A clear coloured inset finishes the top of a pool cleaner's handle, where the owner looks and grips. It lies in a flat-floored recess in an ASA cover; from the recess's origin, the floor is a hexagon with corners at (±10, −16), (±17, 2) and (±10, 18) mm, 0.2 mm larger all round, and its walls lean outward. The cover is domed, so the recess is only about 1 mm deep at the middle of the edge y = −16, and runs out to almost nothing at that edge's two corners. Wet hands, sun and chlorinated water act on it, it must not come loose or have sharp edges, and the line fits 60,000 a year with no time for glue to cure.

Acrylic stays clear in sun and welds to ASA ultrasonically, which fixes the lens in seconds and without glue. The outline is the recess's own hexagon, 34 by 34 mm, with 0.2 mm of play at the foot so that it drops in before welding.

It is 3 mm thick, enough to give the colour depth and to carry the weld's vibration to the joint. The sides taper by 3 degrees, which releases them from the mould, and the upper edge has a 0.8 mm chamfer for the hand. At the corners (±10, −16) the chamfer alone is not enough: the lens stands nearly 3 mm above the cover there, and a sharp upright edge about 2 mm high would be left under it. All six upright edges are therefore rounded to a radius of 1 mm. The underside is flat and forms the joint face; the fine ridge that melts in the weld has still to be added. The lens comes from a polished two-plate injection mould with the gate on one edge, away from the visible face.

The part in CadQuery (millimetres):

```python
"""Handle lens."""

import cadquery as cq

LENS = [(10, -16), (17, 2), (10, 18)]
LENS_T = 3


def both(points):
    """The right half of an outline with its mirror image."""
    return points + [(-x, y) for x, y in points[::-1]]


lens = (
    cq.Workplane("XY")
    .polyline(both(LENS))
    .close()
    .extrude(LENS_T, taper=3)
    .edges("not(<Z or >Z)")
    .fillet(1)  # the upright edges, which a hand meets where the recess runs out
    .faces(">Z")
    .edges()
    .chamfer(0.8)
)

result = lens
```
